We need a rail along the top inner edge of a vehicle hull, to which the deck, an equipment plate and a robot arm's frame are screwed from above.

- It is fixed along a 4 mm steel side plate, flush with the plate's top edge.
- The hull is 855 mm long. Its end walls are bent sheet, 3 mm thick, and may be slightly out of square.
- M8 screws come down 12.5 mm from the side plate's inner face. Measured from the hull's front end they are at 20, 63, 397, 440, 670 and 825 mm.
- The screws at 440 and 670 mm hold the arm's frame and pull upward with up to 0.8 kN each.
- A battery is lifted out alongside, so stay within 35 mm of the plate.
- The underside can't be reached with a spanner once the hull is closed.
- Yearly need: 120.

Since no nut can be held from below, the threads have to be in the beam itself. A flat bar of S235, 25 × 10 mm, gives each M8 hole 10 mm of thread, or eight pitches. That is ample for 0.8 kN. The 25 mm width puts the screw line in the bar's middle, 12.5 mm from the plate, and stays inside the 35 mm left by the battery.

The bar is sawn to 845 mm, drilled and tapped. Nothing else is machined, and mild steel welds directly to the side plate. Each end stops 2 mm short of the end wall, so a wall that is bent slightly inward doesn't keep the beam from lying flat on the plate.

The part in CadQuery (millimetres):

```python
"""Side beam. y runs rearward from a zero 425 mm behind the hull's front end, and the top face is at z = 0."""

import cadquery as cq

HULL_FRONT = -425
HULL_REAR = 430
HULL_T = 3
BEAM_W, BEAM_T, BEAM_GAP = 25, 10, 2  # the side beams, and the gap between their ends and the hull's bent end walls
RUNNER_DY = 115
PANEL_BOLTS = (-362, -28)
DECK_BOLTS = (-405, 400)
ARM_Y = 130
THREAD_D = 8

BEAM_YS = (*DECK_BOLTS, *PANEL_BOLTS, ARM_Y - RUNNER_DY, ARM_Y + RUNNER_DY)
BEAM_ENDS = (HULL_FRONT + HULL_T + BEAM_GAP, HULL_REAR - HULL_T - BEAM_GAP)

result = (
    cq.Workplane("XY", origin=(0, BEAM_ENDS[0], -BEAM_T))
    .box(BEAM_W, BEAM_ENDS[1] - BEAM_ENDS[0], BEAM_T, centered=(True, False, False))
    .faces(">Z")
    .workplane(origin=(0, 0, 0))
    .pushPoints([(0, y) for y in BEAM_YS])
    .hole(THREAD_D)
)
```
